The nose of a 12 kg robotic mower rides on two casters, and this is the core of each one's roller, needed 40,000 times a year. It turns on a fixed 6 mm axle in a fork 51 mm wide inside, on two bought plastic bushes 6 x 8 x 8 mm with flanges 12 mm across and 1 mm thick, and carries a soft TPE tread 48 mm wide and 76 mm across at the crown, which needs at least 5 mm of thickness there. One roller may take 70 N when the nose drops off an edge, and it runs slowly in wet grass and grit.

TPE bonds to polypropylene when it is moulded over it, so the core is PP and the tread needs neither glue nor undercuts. The core is 64 mm across, which leaves 6 mm of tread at the crown.

A solid roller would cool slowly and sink. I hollow it from both sides down to a 3 mm web in the middle, with a rim of 3 to 4 mm and six 2 mm ribs on each side. Both halves are alike, and each draws straight out of the mould.

With the flanges, the 48 mm width becomes 50 mm, so the roller has 1 mm of play in its fork. At 70 N the bushes see 70 / (2 x 6 x 8) = 0.7 MPa, which is little for plastic on steel. The moulded bore tapers from both ends, so it is drilled and reamed through to 8 mm. That puts both bushes in line.

The model, in FreeCAD:

```python
"""Caster roller. Runs on two bushes 6 x 8."""

import math
import FreeCAD as App
import Part
from FreeCAD import Vector

ROLLER_W = 48


def slope(degrees):
    return math.tan(math.radians(degrees))


def oblong(x, y, z, length, width):
    corners = [Vector(x + a * length / 2, y + b * width / 2, z) for a, b in ((-1, -1), (1, -1), (1, 1), (-1, 1))]
    return Part.makePolygon(corners + corners[:1])


def pad(x, y, z0, z1, length, width, draft=1.0):
    """An oblong block or core, length x width at z1, that widens by its draft towards z0."""
    more = abs(z1 - z0) * slope(draft)
    root = oblong(x, y, z0, length + 2 * more, width + 2 * more)
    top = oblong(x, y, z1, length, width)
    return Part.makeLoft([root, top], True, True)


def around(count, solid, start=0.0):
    return [solid.rotated(Vector(0, 0, 0), Vector(0, 0, 1), start + 360 * k / count) for k in range(count)]


ROLLER_HUB_R = 32
ROLLER_BUSH_D = 8

r, w = ROLLER_HUB_R, ROLLER_W / 2
roller = Part.makeCone(r - 0.3, r, w, Vector(0, 0, -w))
roller = roller.fuse(Part.makeCone(r, r - 0.3, w)).removeSplitter()

room = Part.makeCone(r - 3.8, r - 3.5, w - 0.5, Vector(0, 0, 1.5))
room = room.cut(Part.makeCone(7.2, 6.8, w - 0.5, Vector(0, 0, 1.5)))
room = room.cut(around(6, pad(r / 2, 0, 0, w - 0.5, r, 2)))
for angle in (180, 0):
    roller = roller.cut(room.rotated(Vector(0, 0, 0), Vector(1, 0, 0), angle))

roller = roller.cut(Part.makeCylinder(ROLLER_BUSH_D / 2, 2 * w + 2, Vector(0, 0, -w - 1)))

result = roller
Part.show(result)
```
